Each pole of a contactor is closed by a loose conductor that spans two fixed contacts, 17 mm apart between centres, and carries 9 A. A silver-nickel tip, 4 mm across and 0.8 mm thick, is welded under each end. The conductor rides in a plastic column 8.8 mm deep, through a window 4.5 mm wide and 5.6 mm high, with a groove 1.6 mm wide and 1 mm deep in its sill and, over the groove, a spring pip 2.6 mm across that hangs 0.6 mm from its roof. A spring, 2.9 mm inside, presses on its middle with up to 3.2 N and must stay centred. It has to go in through that window and never slide out endways. The chamber leaves 30 x 9 mm. Four poles make 800,000 a year.

Brass strip 1.21 mm thick, stamped in a progressive die and silver plated, carries 9 A and costs little; silver alloy is kept to the tips.

The bridge is 22 mm long and 5.6 mm wide at the ends, which gives each tip 0.8 mm of land at the sides. Over the column's depth it is necked to 4 mm. On edge, its 5.6 mm passes between the groove's floor and the roof's pip, 6 mm apart; the tips don't enter the groove but ride on the sill, which holds the edge 0.2 mm off the groove's floor and leaves 0.2 mm of play under the pip. Turned flat, the neck has 0.25 mm of play a side and the wide ends can't follow.

A pip, 2.2 mm across and half-sheared 0.6 mm up, centres the spring without another piece. It leaves at least 3.5 mm² for the current, or 2.6 A/mm². Each tip takes 1.6 N at 8.5 mm from the middle; counting only the brass beside the pip, that bends it to 31 N/mm².

The part in FreeCAD (millimetres):

```python
"""Contact bridge."""

import FreeCAD as App
import Part
from FreeCAD import Vector

SHEET = 1.21
CORNER = 0.6
BRIDGE_L, BRIDGE_W, BRIDGE_WAIST, PIP_D, PIP_H = 22, 5.6, 4, 2.2, 0.6
COLUMN_H = 8.8


def mirrored(half):
    """The corners of an outline, from those to the right of the y axis."""
    return half + [(-x, y) for x, y in half[::-1]]


def doubled(quarter):
    """The right half of an outline that is alike at both ends."""
    return [(x, -y) for x, y in quarter[::-1]] + quarter


BRIDGE_OUTLINE = mirrored(doubled([(BRIDGE_WAIST / 2, COLUMN_H / 2), (BRIDGE_W / 2, COLUMN_H / 2 + 0.6), (BRIDGE_W / 2, BRIDGE_L / 2)]))


def stamping(outline, thickness):
    """A flat blank."""
    points = [Vector(x, y, 0) for x, y in outline]
    flat = Part.Face(Part.makePolygon(points + points[:1]))
    blank = flat.extrude(Vector(0, 0, thickness))
    upright = [e for e in blank.Edges if abs(e.CenterOfMass.z - thickness / 2) < 1e-6]
    return blank.makeFillet(CORNER, upright)


blank = stamping(BRIDGE_OUTLINE, SHEET)
# A half-sheared pip locates the spring
bridge = blank.fuse(Part.makeCylinder(PIP_D / 2, SHEET + PIP_H)).removeSplitter()
bridge = bridge.cut(Part.makeCylinder(PIP_D / 2, PIP_H))

result = bridge
Part.show(result)
```
